A turret on a mobile manipulator may turn 170° either way, and then a dog on it must meet something solid on the chassis, before the cables wind too far. The dog passes 115 to 135 above the chassis' floor plate and bears between radii of 286 and 311 from the slew axis, with flanks that will be cut to suit; the stalled slew drive pushes with 2.7 kN m. The slew ring's guard ends at a radius of 280, a cable chain begins at 320, and the mast's foot sweeps over at 145 above the floor plate. Four are needed a year.

This is a short post in bending. At a mean radius of 298 mm, 2.7 kN m becomes 9 kN, and it acts 125 mm above the floor plate. I saw a 25 x 50 bar of S355 to 135 mm and weld it upright.

The 50 mm side lies along the push, which gives 1.13e6/(25 x 50²/6) = 109 MPa at the foot. Turned the other way, the same bar would see twice that. The 25 mm side just fills the dog's band, 6 mm outside the ring's guard and 8 mm inside the chain. The top is level with the dog's, so the whole flank bears, and the mast's foot clears it by 10 mm. Both stop faces are the bar's own flat sides, so nothing needs machining.

The part in CadQuery (millimetres):

```python
"""Slew stop. Stands on the floor plate behind the slew ring."""

import cadquery as cq

THICK_PLATE = 20
FLOOR_Z, FLOOR = 65, 50
FLOOR_TOP = FLOOR_Z + FLOOR
SLEW_TOP = 205
SLEW_STOP_W = 50
SLEW_STOP_R = (286, 311)
TURRET_PLATE = 25
TURRET_TOP = SLEW_TOP + TURRET_PLATE

result = cq.Workplane("XY", origin=(0, -SLEW_STOP_R[1], 0)).box(
    SLEW_STOP_W,
    SLEW_STOP_R[1] - SLEW_STOP_R[0],
    TURRET_TOP + THICK_PLATE - FLOOR_TOP,
    centered=(True, False, False),
)
```
